A folding rotor holds its two blades between a lower hub and an upper piece; design the upper one. Datum: rotor axis, underside of the piece.

Two 5 mm posts rise from the lower hub at x ±22 and end 0.5 mm above the datum plane. An M3 button screw, head 5.7 mm across, comes down into each. Around each post, a 10 mm rubber washer under the piece pushes up with 60 N, and below it lies a blade root 16 mm across. The blades swing past 90° each way.

At top speed each blade pulls outward with about 600 N; count on half reaching this piece. Two M3 cap screws, heads 5.5 mm across, hold the lower hub to the motor at x ±8. Crews should reach and draw them without undoing the blades. 600 a year.

The posts are held only at their feet, so the blades' pull tries to bend them apart. This plate ties their tops together. I mill it from 6061, 2.5 mm thick, as a bar 57 mm long with round ends. It is 13 mm wide, narrower than the blade roots, so it stays out of the swinging blades' way.

Each post enters a 5.1 mm seat, 0.5 mm deep, and the screw draws the plate down on it, metal on metal. The rubber washer is then squeezed by a fixed amount, however hard the screw is tightened. The screw heads sit in shallow 9 mm recesses.

Two windows, 11 × 8 mm, lie over the motor screws. Key and screw pass through them, so the rotor comes off whole. Beside a window two strips of 2.5 × 2.5 mm remain: 300 N gives 24 MPa, far below the alloy's yield.

The model, in CadQuery:

```python
"""Hub top."""

import cadquery as cq

CLEAR = {2: 2.4, 2.5: 2.9, 3: 3.2, 4: 4.3}
PIVOT_R = 22
HUB_W = 13
HUB_TOP_T = 2.5
HUB_POST_D = 5
PIVOT_SEAT = 0.5
POST_SEAT_D = HUB_POST_D + 0.1
POST_SEAT = 0.5

PIVOTS = [(PIVOT_R, 0), (-PIVOT_R, 0)]

windows = (
    cq.Workplane("XY")
    .pushPoints([(10, 0), (-10, 0)])
    .box(11, 8, HUB_TOP_T, centered=(True, True, False))
    .edges("|Z")
    .fillet(1.7)
)

result = (
    cq.Workplane("XY")
    .slot2D(2 * PIVOT_R + HUB_W, HUB_W)
    .extrude(HUB_TOP_T)
    .cut(windows)
    .faces(">Z")
    .workplane(origin=(0, 0, HUB_TOP_T))
    .hole(6)
    .faces(">Z")
    .workplane(origin=(0, 0, HUB_TOP_T))
    .pushPoints(PIVOTS)
    .cboreHole(CLEAR[3], 9, PIVOT_SEAT)
    .faces("<Z")
    .workplane(origin=(0, 0, 0))
    .pushPoints(PIVOTS)
    .hole(POST_SEAT_D, POST_SEAT)  # the posts sit in these, so that the plate ties them together
)
```
